This housing carries a saw pulley's spindle under water, with a hydraulic motor below. Heights are from the bearing cap's seat.

- Cap: 112 mm across, four M6 on 95 mm.
- Bearings: two of 40 x 80 x 18, 14 apart, the first 4 below the seat.
- Box around it: top plate's underside 2 above, six M8 on 132 mm; floor from 73 to 83 below, with a 150.6 mm hole.
- Motor: face 73 below, spigot 82.55, two M12 106.4 apart, flange 14 thick and 130.4 across its ears.
- Sheet can round the motor: 144 inside, rim 83 below, on two M8 posts at radius 56.
- Oil supply: G 1/8, 57.5 from the axis, beside the motor; the oil is kept 0.3 bar above the sea.

The wire pulls sideways with 6 kN, 37 above the seat. Grit and salt water outside. 24 a year.

Bearings, cap and motor must share one axis, so they all locate in one turned body of 6061-T6, 150 mm across.

The wire pulls 50 mm above the upper bearing's middle, and the bearings' middles are 32 mm apart. The upper one therefore takes 6 x 82 / 32 = 15.4 kN, or about 11 MPa on its 80 x 18 mm seat. The body's top bolts up against the box's top plate, and its flank stands in the floor's hole with 0.3 mm a side, so the floor backs it when it tilts.

The bearing bore is 54 mm deep and ends on a shoulder with a 70 mm relief. From below, a 136 mm recess takes in the motor's flange. The skirt round it ends in a spigot of 143.6 mm, which centres the can. Recesses for O-rings at the mouths of the bearing bore and the motor's spigot bore shut the oil in. A 4 mm hole, drilled aslant, leads from the G 1/8 port to the bearings' room.

The model, in build123d:

```python
"""Motor housing. Shut by the cap's lip seal and two O-rings."""

import math
from build123d import *

UP = (0, 0, 1)
DOWN = (0, 0, -1)
G18, G14, G38, G12 = 9.73, 13.16, 16.66, 20.96
PITCH = {6: 1, 8: 1.25, 10: 1.5, 12: 1.75, 16: 2, G18: 0.907, G14: 1.337, G38: 1.337, G12: 1.814}
TAP_DRILL = {6: 5, 8: 6.8, 10: 8.5, 12: 10.2, 16: 14, G18: 8.8, G14: 11.8, G38: 15.25, G12: 19}
CAP_THREAD = 16
CARRIAGE_Z = 890
CARRIAGE_T = 25
BOW_Z = CARRIAGE_Z + CARRIAGE_T
BOW_T = 10
BOW_GAP = 75
BOW_FLOOR, BOW_ROOF = BOW_Z + BOW_T, BOW_Z + BOW_T + BOW_GAP
BEARING, BEARING_GAP = (40, 80, 18), 14  # 6208
CAP_Z = BOW_ROOF - 2
CAP_D = 112
CAP_SPIGOT = 4
CAP_PCD = 95
GLAND = (2.2, 1.15)
GLAND_LEAD_IN = 0.5
SEAT_DEPTH = CAP_SPIGOT + 2 * BEARING[2] + BEARING_GAP
RELIEF_D = 70
HOUSING_D, HOUSING_PCD, MOTOR_Z, CAN_SPIGOT = 150, 132, BOW_FLOOR, 5
MOTOR_SPIGOT = 82.55
MOTOR_BOLTS = 106.4
CAN_T = 3
CAN_SCREW_R = 56
CAN_SCREW_ANGLE = 60
OIL_PORT, OIL_THREAD, OIL_DEPTH = (0, -57.5, MOTOR_Z - CAP_Z), 10, 21  # beside the motor, inside its can
OIL_WAY, OIL_WAY_ANGLE, OIL_WAY_D, OIL_WAY_L = (0, -RELIEF_D / 2, -SEAT_DEPTH - 8), 18, 4, 23  # drilled aslant through the motor's seat


def polar(r, degrees, about=(0, 0)):
    return (about[0] + r * math.cos(math.radians(degrees)), about[1] + r * math.sin(math.radians(degrees)))


def ring_of(count, diameter, first=0, about=(0, 0)):
    return [polar(diameter / 2, first + 360 * k / count, about) for k in range(count)]


HOUSING_SCREWS, CAP_SCREWS, MOTOR_SCREWS = ring_of(6, HOUSING_PCD), ring_of(4, CAP_PCD, 45), ring_of(2, MOTOR_BOLTS)
CAN_SCREWS = ring_of(2, 2 * CAN_SCREW_R, CAN_SCREW_ANGLE)
OIL_WAY_FACING = (0, *polar(1, -OIL_WAY_ANGLE))
HOUSING_TAPS = [(d, [(*p, z - CAP_Z) for p in points], depth, way) for d, points, z, depth, way in (
    (8, HOUSING_SCREWS, BOW_ROOF, 18, UP), (6, CAP_SCREWS, CAP_Z, CAP_THREAD, UP), (12, MOTOR_SCREWS, MOTOR_Z, 25, DOWN), (8, CAN_SCREWS, MOTOR_Z, 27, DOWN))]


def facing(point, way, across=None):
    """A place whose z axis points along way."""
    return Plane(point, x_dir=across, z_dir=way).location


def corner(before, at, after):
    """Where the radius of a corner (x, y, r) starts, its middle and its end."""
    a, b, c = (Vector(*p[:2]) for p in (before, at, after))
    if len(at) < 3:
        return b, None, b
    u, v = (a - b).normalized(), (c - b).normalized()
    half = math.acos(u.dot(v)) / 2
    return b + u * at[2] / math.tan(half), b + (u + v).normalized() * at[2] * (1 / math.sin(half) - 1), b + v * at[2] / math.tan(half)


def joined(arcs):
    """The face inside arcs (start, middle, end) and the lines between them."""
    with BuildSketch() as flat:
        with BuildLine():
            for (start, middle, end), following in zip(arcs, arcs[1:] + arcs[:1]):
                if middle is not None:
                    ThreePointArc(start, middle, end)
                if (following[0] - end).length > 0.001:
                    Line(end, following[0])
        make_face()
    return flat.sketch


def outline(corners):
    """A polygon; a third number rounds that corner."""
    return joined([corner(corners[k - 1], at, corners[(k + 1) % len(corners)]) for k, at in enumerate(corners)])


def section(profile):
    """A lathe profile (r, z), ready to revolve about z."""
    return Plane.XZ * outline(profile)


def tapped(d, depth):
    """A blind thread with its drilled run-out, at each current location."""
    Hole(d / 2, depth)
    Hole(TAP_DRILL[d] / 2, depth + math.ceil(3 * PITCH[d]))


def gland(r, z, way):
    """The profile of an O-ring's recess at the mouth z of a bore of radius r that runs up (way 1) or down (-1), from the face inward."""
    w, floor = GLAND[0], z + way * GLAND[1]
    return [(r + w, z), (r + w, floor), (r + GLAND_LEAD_IN, floor), (r, floor + way * GLAND_LEAD_IN)]


def drilling(d, depth, point=140):
    """A hole that ends in the drill's point, at each current location."""
    Hole(d / 2, depth)
    with Locations((0, 0, -depth)):
        Cone(0, d / 2, d / 2 / math.tan(math.radians(point / 2)), align=(Align.CENTER, Align.CENTER, Align.MAX), mode=Mode.SUBTRACT)


def rod(d, start, end, mode=Mode.ADD):
    """A cylinder along z, at each current location."""
    with Locations((0, 0, (start + end) / 2)):
        Cylinder(d / 2, abs(end - start), mode=mode)


r, can, rim, foot, face, bore = HOUSING_D / 2, HOUSING_D / 2 - CAN_T - 0.2, BOW_ROOF - CAP_Z, BOW_Z - CAP_Z, MOTOR_Z - CAP_Z, BEARING[1] / 2
outside = [(r - 1, rim), (r, rim - 1), (r, foot), (can, foot), (can, foot - CAN_SPIGOT + 1), (can - 1, foot - CAN_SPIGOT)]
below = [(68, foot - CAN_SPIGOT), (68, face), *gland(MOTOR_SPIGOT / 2, face, 1), (MOTOR_SPIGOT / 2, face + 7), (RELIEF_D / 2, face + 7)]
above = [(RELIEF_D / 2, -SEAT_DEPTH), (bore, -SEAT_DEPTH), *gland(bore, 0, -1)[::-1], (CAP_D / 2 + 0.5, 0), (CAP_D / 2 + 0.5, rim)]
with BuildPart() as housing:
    revolve(section(outside + below + above), Axis.Z)
    for d, points, depth, way in HOUSING_TAPS:
        with Locations(*[facing(p, way) for p in points]):
            tapped(d, depth)
    with Locations(facing(OIL_PORT, DOWN)):
        Hole(G18 / 2, OIL_THREAD)
        drilling(TAP_DRILL[G18], OIL_DEPTH)
    with Locations(facing(OIL_WAY, OIL_WAY_FACING)):
        rod(OIL_WAY_D, -OIL_WAY_L, OIL_WAY_D, Mode.SUBTRACT)

result = housing.part
```
